Two of these give a trolley's drive wheel its grip on a steel crane rail that is often wet or greasy. Each sits on a metal rim 94 mm in diameter and 6 mm wide, must roll at 100 mm diameter, and carries 40 N with up to 42 N of traction. The rail's crown may be slightly rounded, yet the trolley has to stand on the outer edges of the pair, 37 mm apart, so that it doesn't rock; 40 are needed a year.

Only 3 mm is left between rim and tread, so this is a thin band of hard polyurethane, which stands the rail's oil. At 40 a year a mould isn't worth making; I turn the band from tube and part it off.

On a rounded crown a plain cylinder would bear on its inner edge and narrow the track. The tread is therefore a full 100 mm only at its outer edge. Over the outer 3.5 mm it tapers to 99.4 mm, and over the inner 2.5 mm on to 98 mm, which lifts the inner edge 1 mm off the rail.

The outer band needs its taper too. If it were a plain cylinder, the pair would bear first at the inner ends of the 3.5 mm bands, 37 - 2 × 3.5 = 30 mm apart, which is 7 mm less than the track asked for. With the taper, the outer edge touches first on any crown of more than 18.5 × 3.5 / 0.3 = 216 mm radius. On a flat crown the tyre gives about 0.2 mm, so it bears there on the outer 0.2 × 3.5 / 0.3 = 2.3 mm of its width.

The bore is 94.05 mm, leaving a thin film for adhesive. The bond covers π × 94 × 6 = 1770 mm², so the traction shears it by about 0.024 MPa, and no lip or key is needed.

CAD program (OpenSCAD, mm):

```openscad
// Drive tyre. A thin, hard band bonded to its rim; it gives 0.2 under the trolley.

$fn = 192;

wheel_d = 100;
rim_w = 6;
tyre_t = 3;
bond = 0.05;
// a tyre runs on its outer edge and falls away inward, gently at first, so the track stays wide on a crowned head
tread_w = 3.5;
tread_taper = 0.3;
tread_drop = 1;

function rim_d(wheel_d) = wheel_d - 2 * tyre_t;

// z runs from the tyre's inner side outward.
module tyre_profile(wheel_d) {
    inner_r = (rim_d(wheel_d) + bond) / 2;
    polygon([
        [inner_r, 0],
        [wheel_d / 2 - tread_drop, 0],
        [wheel_d / 2 - tread_taper, rim_w - tread_w],
        [wheel_d / 2, rim_w],
        [inner_r, rim_w]
    ]);
}

rotate_extrude()
    tyre_profile(wheel_d);
```
